A micro servo's motor drives this gear first. It turns on a fixed steel pin of 1.2 mm, on a seat 2.4 mm across; call that seat height 0.

The motor's pinion is 5.7 mm to one side: 8 teeth, module 0.2, 20 degrees, shift 0.8, tip 2.2 mm, from -0.1 to 1.7. We need 6.125:1. On the opposite side, 6.2 mm from the pin, a 39-tooth wheel must be driven at 3.545:1: module 0.25, 25 degrees, tip 9.96 mm, from 1.05 to 1.95. Under that wheel stands a 2.0 mm shaft, up to 0.9.

The next gear on the pin rests on this one at 2.2. Unloaded speed is 3,400 rpm; stall torque is 10 N mm. It runs in light grease, and 300,000 are needed a year.

Torque is small here but speed is the highest of any gear on the pin, so the material has to slide well on steel. Acetal does, and precision moulding makes wheel and pinion together.

The ratios give 49 and 11 teeth. The wheel is 10.0 mm across and passes the neighbouring shaft with 0.2 mm to spare. It is 0.8 mm thick, which leaves 0.25 mm to the wheel above. At that thickness it stays a plain disc, without a sunken web.

The pinion is 3.34 mm across and runs up to 2.2 mm, so its end face carries the next gear. Over the 1.23 mm bore it keeps 0.55 mm of material at the tooth roots.

The gate lies in a well 0.3 mm deep, 1.9 mm off centre. That is clear of the seat, so a scar can't rub.

CAD program (build123d, mm):

```python
"""Gear A."""

import math
from collections import namedtuple
from build123d import *

LEAD_IN, MOUTH = 0.2, 0.3  # chamfers, and the depth of a bore's lead-in
CENTRES = 6.2
MOTOR_CENTRES = 5.7
DECK = 14.9
Stage = namedtuple("Stage", "module pinion wheel centres face pressure shift pinion_d wheel_d backlash")
STAGE_1 = Stage(0.2, 8, 49, MOTOR_CENTRES, 0.8, 20, 0.8, 2.2, 10, 0.05)
STAGE_2 = Stage(0.25, 11, 39, CENTRES, 0.9, 25, 0.2, 3.34, 9.96, 0.04)
TIP_ROOM, ROOT_H = 0.06, 0.12  # under the mating tips, and the least height of a round root
RUNNING = 0.03  # play of a gear on its shaft
END_PLAY = 0.15  # of each stack
WHEEL_GAP = 0.25
GEAR_A_Z = DECK + END_PLAY
GEAR_B_Z = GEAR_A_Z + STAGE_1.face + WHEEL_GAP
GEAR_C_Z = GEAR_B_Z + STAGE_2.face + WHEEL_GAP
HUB_D = 4.6
RIM_T = 0.9
WEB_T = 1
WELL_D, WELL_DEPTH = 1.2, 0.3  # sunk round each gear's pin gate
GATE_A_R = 1.9
PIN_D = 1.2
ON_BASE = (Align.CENTER, Align.CENTER, Align.MIN)


def level(z):
    return Plane.XY.offset(z)


def polar(radius, angle):
    return Vector(radius, 0).rotate(Axis.Z, angle)


def involute(angle):
    return math.tan(angle) - angle


def toothed(stage, teeth, shift, tip, root, toward):
    """A spur gear's outline with round roots, and with one tooth pointing at the angle toward."""
    pressure = math.radians(stage.pressure)
    pitch_d = stage.module * teeth
    base = pitch_d / 2 * math.cos(pressure)
    foot = max(base, root + ROOT_H)
    flank = (foot, (foot + tip) / 2, tip)
    step = 360 / teeth

    def half(r):
        """Half a tooth's thickness at that radius, in degrees."""
        at_pitch = (math.pi / 2 + 2 * shift * math.tan(pressure)) / teeth - stage.backlash / 2 / pitch_d
        return math.degrees(at_pitch + involute(pressure) - involute(math.acos(min(base / r, 1))))

    with BuildSketch() as gear:
        with BuildLine():
            for mid in (toward + k * step for k in range(teeth)):
                ThreePointArc(*(polar(r, mid - half(r)) for r in flank))
                ThreePointArc(polar(tip, mid - half(tip)), polar(tip, mid), polar(tip, mid + half(tip)))
                ThreePointArc(*(polar(r, mid + half(r)) for r in reversed(flank)))
                ThreePointArc(polar(foot, mid + half(foot)), polar(root, mid + step / 2), polar(foot, mid + step - half(foot)))
        make_face()
    return gear.sketch


def root_radius(stage, mate_d):
    return stage.centres - mate_d / 2 - TIP_ROOM


def pinion_outline(stage, toward):
    """A tooth points at the mating wheel."""
    return toothed(stage, stage.pinion, stage.shift, stage.pinion_d / 2, root_radius(stage, stage.wheel_d), toward)


def wheel_outline(stage, toward):
    """A gap points at the mating pinion."""
    teeth, pressure = stage.pinion + stage.wheel, math.radians(stage.pressure)
    working = math.acos(stage.module * teeth / 2 * math.cos(pressure) / stage.centres)
    shift = (involute(working) - involute(pressure)) * teeth / (2 * math.tan(pressure)) - stage.shift
    return toothed(stage, stage.wheel, shift, stage.wheel_d / 2, root_radius(stage, stage.pinion_d), toward + 180 / stage.wheel)


def rim_radius(stage):
    """The inside of a wheel's toothed rim."""
    return root_radius(stage, stage.pinion_d) - RIM_T


def gate_well(radius):
    """The pin gate tears off on the floor of this well, so that its scar lies inside the gear's underside."""
    return Solid.make_cone(WELL_D / 2, WELL_D / 2 - WELL_DEPTH / 2, WELL_DEPTH, Plane((-radius, 0, 0)))


wheel = STAGE_1
wheel_toward = 0
pinion = STAGE_2
pinion_toward = 180
height = GEAR_C_Z - GEAR_A_Z
shaft = PIN_D
gate = GATE_A_R

face, bore = wheel.face, (shaft + RUNNING) / 2
with BuildPart() as gear:
    extrude(wheel_outline(wheel, wheel_toward), face)
    if face > WEB_T:
        with BuildSketch(level(face)):
            Circle(rim_radius(wheel))
            Circle(HUB_D / 2, mode=Mode.SUBTRACT)
        extrude(amount=WEB_T - face, mode=Mode.SUBTRACT)
    extrude(level(face) * pinion_outline(pinion, pinion_toward), height - face)
    Cylinder(bore, height, align=ON_BASE, mode=Mode.SUBTRACT)
    Cone(bore + LEAD_IN / 2, bore, MOUTH, align=ON_BASE, mode=Mode.SUBTRACT)
    add(gate_well(gate), mode=Mode.SUBTRACT)

result = gear.part
```
